A bimetal strip in a breaker bends upward under overload and must lift the trip lever below it; this part links the two. Take the strip's top face, its free end and its middle line as datums. The strip is 4.4 mm wide and 0.8 mm thick, and the link has to be fixed to its top near the end. The lever's nose has its underside 9.2 to 9.8 mm below the top face, depending on play in the latch. It extends from 1.5 mm beyond the strip's end to 1.9 mm inside it, and from 0.3 to 1.5 mm right of the middle line. The case wall is 3.6 mm right of that line. The link must not touch the cold lever, and then has to lift it with up to about 1.6 N while losing hardly any of the strip's 2 mm of movement. We make 2,000,000 breakers a year, with one link each.

The lift has to get from the top of the strip to the underside of a lever some 10 mm lower. I bend one piece of 0.8 mm stainless wire into a bracket that passes the strip's right edge. Only 1.4 mm is free there, and the wire leaves 0.45 mm to the strip and 0.15 mm to the case wall.

The upper leg, 4.5 mm long, crosses most of the strip and is spot welded to it. The lower leg, 2.8 mm, reaches under the full thickness of the nose. With 10.9 mm between the legs' centres, the gap to the cold lever is 0.3 to 0.9 mm.

The lever's force acts about 2.15 mm beside the upright, so the wire sees 1.6 × 2.15/0.05 = 69 MPa and gives by only some 0.02 mm. Stainless wire welds well and needs no plating. Bending it wastes no material, and both bends lie in one plane.

The model, in FreeCAD:

```python
"""Thermal hook.

The origin is where the centre lines of the upper leg and the upright would meet: 0.4 mm above the strip's
top face, 0.7 mm inside its free end and 3.05 mm right of its middle line. X points down and Z to the right.
"""

import FreeCAD as App
import Part
from FreeCAD import Vector

HOOK_D = 0.8
HOOK_LENGTH = 10.9
HOOK_LEGS = (4.5, 2.8)


def bend(diameter, start, centre, axis):
    """Quarter bend of round wire that sets off along +Z from start."""
    section = Part.Face(Part.Wire(Part.makeCircle(diameter / 2, start, Vector(0, 0, 1))))
    return section.revolve(centre, axis, 90)


# the bends have a centreline radius of HOOK_D
leg_1 = Part.makeCylinder(HOOK_D / 2, HOOK_LEGS[0] - HOOK_D, Vector(0, 0, -HOOK_LEGS[0]))
bend_1 = bend(HOOK_D, Vector(0, 0, -HOOK_D), Vector(HOOK_D, 0, -HOOK_D), Vector(0, 1, 0))
bar = Part.makeCylinder(HOOK_D / 2, HOOK_LENGTH - 2 * HOOK_D, Vector(HOOK_D, 0, 0), Vector(1, 0, 0))
bend_2 = bend(HOOK_D, Vector(HOOK_LENGTH, 0, -HOOK_D), Vector(HOOK_LENGTH - HOOK_D, 0, -HOOK_D), Vector(0, -1, 0))
leg_2 = Part.makeCylinder(HOOK_D / 2, HOOK_LEGS[1] - HOOK_D, Vector(HOOK_LENGTH, 0, -HOOK_LEGS[1]))

result = leg_1.multiFuse([bend_1, bar, bend_2, leg_2]).removeSplitter()
Part.show(result)
```
